- It ties the front and rear motors on one side of a quadcopter, so that the arms can't swing toward each other.
- Datum: midway between the motors, whose axes stand at (0, ±138.5).
- It lies flat under both arm ends and shares two M3 motor screws at each. These are at (1.8, 147.8) and (-1.8, 129.2), and at (1.8, -147.8) and (-1.8, -129.2).
- The screws are 12 mm long. They cross a 7 mm arm and must enter the motor by 3 mm.
- The motors turn opposite ways, each with up to 0.49 N m of reaction in the brace's plane.
- The ground is 6 mm below the arms.
- Outdoors, dry, with steady vibration.
- 4,000 a year.

The screws leave exactly 2 mm for the brace: 12 less 7 for the arm and 3 for the motor's thread.

If the arms gave no help, the brace would carry a motor's full reaction as edgewise bending. With a 9 mm wide strip that is 490 / (2 × 9² / 6) = 18 MPa. Phenolic laminate bears this, and it weighs about half as much as aluminium of the same size.

I rout it from sheet as one long strip, 306 mm overall. Both screws at each end lie within 2 mm of the line between the motors, so the strip runs nearly straight and widens only around the holes. Beyond the last hole 3.4 mm of laminate remains, against tearing out. The change from strip to end has large radii, so that vibration finds no sharp corner.

CAD program (build123d, mm):

```python
"""Side brace. Each end lies under a motor, on the two screws nearest its own line."""

from build123d import *

SIDES = (1, -1)
M3_HOLE = 3.2
BRACE_T = 2
MOTOR_Y = 138.5
ARM_ANGLE = 34.2
MOTOR_PCD = 19
BRACE_W, BRACE_EYE = 9, 10


def rounded(corners):
    """A face through corners (x, y, radius)."""
    if sum(a[0] * b[1] - b[0] * a[1] for a, b in zip(corners, corners[1:] + corners[:1])) < 0:
        corners = corners[::-1]
    face = Face(Wire.make_polygon([(x, y, 0) for x, y, _ in corners]))
    for x, y, radius in corners:
        face = face.fillet_2d(radius, [face.vertices().sort_by_distance((x, y, 0))[0]])
    return face


def spot(place, *point):
    return [round(v, 3) for v in (place * Pos(*point)).position]


across, along = spot(Rot(0, 0, ARM_ANGLE + 45), MOTOR_PCD / 2, 0, 0)[:2]
edge, eye = BRACE_W / 2, BRACE_EYE / 2
end = [(edge, MOTOR_Y - along, 20), (across + eye + 0.5, MOTOR_Y + along + eye, 3.8), (across - eye + 0.5, MOTOR_Y + along + eye, 3.8),
       (-across - eye, MOTOR_Y - along, 10), (-edge, MOTOR_Y - 3 * along, 20)]
with BuildPart() as brace:
    with BuildSketch():
        add(rounded(end + [(x, -y, r) for x, y, r in reversed(end)]))
        with Locations(*[(k * across, side * (MOTOR_Y + k * along)) for k in SIDES for side in SIDES]):
            Circle(M3_HOLE / 2, mode=Mode.SUBTRACT)
    extrude(amount=BRACE_T)

result = brace.part
```
